- Covers an exhaust fan on a cabinet's roof and lets out about 520 m3/h of warm air. The air must leave to the rear and to the right; front and left stay closed.
- A 2.5 mm probe must not get in (IP3X).
- Datum: the fan's axis at the roof's surface.
- Two legs, 64.5 mm high and 60 mm wide, stand under its top. Their outer faces stand 138 mm in front of the axis and behind it.
- It must clear the fan's bridge, whose feet reach 144 mm to left and right and whose screw heads reach 61 mm up.
- A cable plate 3 mm high begins 172.5 mm to the right.
- 600 a year, for dusty indoor rooms.

Air has to get out where a probe may not get in, so the outlet is made of many narrow slots. I laser them in 1.5 mm steel while the blank is flat, fold four skirts down from the top and weld the corner seams.

The slots are 2.4 mm wide, just under the 2.5 mm probe. There are 72 of 54 mm length in each of the rear and right skirts. Together they open about 18,500 mm2, so 520 m3/h leaves at 0.144 / 0.0185 = 8 m/s. One skirt alone would double that speed.

The base is 340 mm square. It covers the bridge's feet and stays 2.5 mm clear of the cable plate. The skirts taper to 290 mm at the top, which still spans both legs.

The hood is 64 mm high. On its legs the top's underside lies 64.5 mm over the roof, about 3 mm above the screw heads, and the rim hangs 2 mm over the roof at its outer edge and 1.45 mm at its inner one. That gap also bars the probe.

The part in CadQuery (millimetres):

```python
"""Hood. Four skirts folded down from the top; the corner seams are welded and dressed. The origin lies on the fan's axis, 2 mm over the roof."""

from math import atan2, cos, sin, tan
import cadquery as cq

SHEET, SHEET_R = 1.5, 2
HOOD_BASE = 340
HOOD_TOP = 290
HOOD_H = 64
HOOD_SLOT, HOOD_SLOT_PITCH, HOOD_SLOTS = (54, 2.4), 4, 72  # outlets at the rear and the right, which bar the 2.5 mm probe of IP3X


def turned(body, angle):
    return body.rotate((0, 0, 0), (0, 0, 1), angle)


base, top, t = HOOD_BASE / 2, HOOD_TOP / 2, SHEET
slope = atan2(HOOD_H, base - top)
flat = HOOD_H / sin(slope) - (SHEET_R + t) * tan(slope / 2)
hem, knee = (base - t * sin(slope), -t * cos(slope)), (top - t * tan(slope / 2), HOOD_H - t)  # inner face
bend_half, hem_half = top - (SHEET_R + t) * tan(slope / 2), base - t * sin(slope) - 0.15
knee_half = hem_half - flat * cos(slope)

fold = (
    cq.Workplane("XZ")
    .polyline([
        (-base, 0), (-top, HOOD_H), (top, HOOD_H), (base, 0),
        hem, knee, (-knee[0], knee[1]), (-hem[0], hem[1]),
    ])
    .close()
    .extrude(bend_half, both=True)
)
fold = fold.edges("|Y").edges(">>Z[-2]").fillet(SHEET_R)
fold = fold.edges("|Y").edges(">Z").fillet(SHEET_R + t)

skirt_plane = cq.Plane(origin=(base, 0, 0), xDir=(0, 1, 0), normal=(sin(slope), 0, cos(slope)))
skirt = (
    cq.Workplane(skirt_plane)
    .polyline([(-hem_half, 0), (hem_half, 0), (knee_half, flat), (-knee_half, flat)])
    .close()
    .extrude(-t)
)
slots = (
    cq.Workplane(skirt_plane)
    .center(0, flat / 2 - 2)
    .rarray(HOOD_SLOT_PITCH, 1, HOOD_SLOTS, 1)
    .slot2D(*HOOD_SLOT, 90)
    .extrude(2 * t, both=True)
)

result = fold.union(turned(fold, 90))
for turn in (0, 90, 180, 270):
    result = result.union(turned(skirt, turn))
for turn in (0, 90):
    result = result.cut(turned(slots, turn))
```
